- Joins the fixed shaft of a small wind generator to the flange of its pole. The generator's case turns just above it.
- Datum: the flange joint, z = 0, upward.
- Pole flange: 130 across, bore 68, six M8 bolts on a 104 circle.
- Shaft: 35 in diameter, right through, with three flats 120° apart at z = 31. Its M30 thread runs from −1 down to −13, for a 7 mm lock nut and a 1.25 mm tab washer.
- Lower bearing: its inner ring (35 bore, 46.8 outside) rests on this part at z = 54. The shaft's collar, 45 across, lies on top of that ring at z = 71, and the lock nut draws it down.
- A V-ring for a 45 mm seat stands on this part and seals upward against a turning face at z = 52. It needs 7 mm of height.
- The turning cap starts at z = 50; its recess is 60 wide. Above z = 52 its bore is 47, round this part.
- Loads: 1,200 N from the side at z = 700; 70 N m of torque.
- Outdoors. 2,000 a year.

A wide flange and a slim neck in one piece would turn most of a bar into chips, and a weld between them would sit where the bending is high. I forge it in C45 and turn it all over.

The neck is 54 mm round a 35 mm bore. Across a screw hole at z = 31 it bears about 800 N m on some 10,000 mm³, or 80 MPa. The flange is 15 mm thick, with a 3 mm fillet at its root.

At z = 45 the neck steps down to a 45 mm nose. The V-ring sits on that step with exactly its 7 mm, and the nose's end at 54 carries the bearing. A pilot of 67.5 mm reaches 3 mm into the pole flange. Its end is also the lock nut's seat, so nut and washer end at −11.25, still on the thread. Three radial M8 set screws meet the shaft's flats. Bore, seal seat and nose are cut in one chucking, to run true.

CAD program (FreeCAD, mm):

```python
"""Neck. Base flange and neck. Its nose carries the V-ring and clamps the lower bearing."""

import math
import FreeCAD as App
import Part
from FreeCAD import Vector

FLANGE_D = 130
NECK_FLANGE_T = 15
FLANGE_BORE, FLANGE_PILOT_H, FLANGE_PILOT_PLAY = 68, 3, 0.5  # the play leaves room for the zinc
FLANGE_BOLTS = {"radius": 52, "count": 6, "first": -75, "d": 8}  # first: the angle of the first bolt; d is the bolt's
NECK_D, NECK_TOP = 54, 45
NECK_SCREW_D, NECK_SCREW_Z, NECK_SCREW_FIRST = 8, 31, -104
NECK_SCREWS = 3
BEARING_BORE = 35
LOWER_BEARING_Z = 54
SEAL_BORE = 45
TOOL_R = 0.4  # in the inside corners of turned faces
CLEARANCE = {4: 4.5, 5: 5.5, 6: 6.6, 8: 9, 12: 13.5}  # ISO 273
NECK_SCREW_ANGLES = [NECK_SCREW_FIRST + 360 * k / NECK_SCREWS for k in range(NECK_SCREWS)]


def polar(radius, angle, z=0):
    return Vector(radius * math.cos(math.radians(angle)), radius * math.sin(math.radians(angle)), z)


def circle_of(pattern, z=0):
    """The places on a bolt circle."""
    return [polar(pattern["radius"], pattern["first"] + 360 * k / pattern["count"], z) for k in range(pattern["count"])]


def half_section(*corners):
    """The half section of a round piece, from corners (diameter, z) or (diameter, z, radius)."""
    points = [Vector(d / 2, 0, z) for d, z, *_ in corners]
    bends = []  # the start, middle and end of each corner's arc, or the sharp corner alone
    for i, (d, z, *radius) in enumerate(corners):
        p = points[i]
        if radius:
            r = radius[0]
            u = (points[i - 1] - p).normalize()
            v = (points[(i + 1) % len(points)] - p).normalize()
            half = u.getAngle(v) / 2
            middle = p + (u + v).normalize() * (r / math.sin(half) - r)
            bends.append((p + u * (r / math.tan(half)), middle, p + v * (r / math.tan(half))))
        else:
            bends.append((p,))
    edges = []
    for i, bend in enumerate(bends):
        edges.append(Part.LineSegment(bends[i - 1][-1], bend[0]).toShape())
        if len(bend) == 3:
            edges.append(Part.Arc(*bend).toShape())
    return Part.Face(Part.Wire(edges))


pilot, nose = FLANGE_BORE - FLANGE_PILOT_PLAY, LOWER_BEARING_Z
section = half_section((BEARING_BORE, -FLANGE_PILOT_H), (pilot, -FLANGE_PILOT_H, 0.5), (pilot, 0, TOOL_R), (FLANGE_D, 0, 1), (FLANGE_D, NECK_FLANGE_T, 1),
                       (NECK_D, NECK_FLANGE_T, 3), (NECK_D, NECK_TOP, 1), (SEAL_BORE, NECK_TOP, TOOL_R), (SEAL_BORE, nose - 2), (SEAL_BORE - 1.5, nose),
                       (BEARING_BORE + 1, nose), (BEARING_BORE, nose - 1))
neck = section.revolve(Vector(0, 0, 0), Vector(0, 0, 1), 360)

holes = [Part.makeCylinder(NECK_SCREW_D / 2, NECK_D, Vector(0, 0, NECK_SCREW_Z), polar(1, angle)) for angle in NECK_SCREW_ANGLES]
holes += [Part.makeCylinder(CLEARANCE[FLANGE_BOLTS["d"]] / 2, NECK_FLANGE_T + 2, place) for place in circle_of(FLANGE_BOLTS, -1)]
for hole in holes:
    neck = neck.cut(hole)

result = neck
Part.show(result)
```
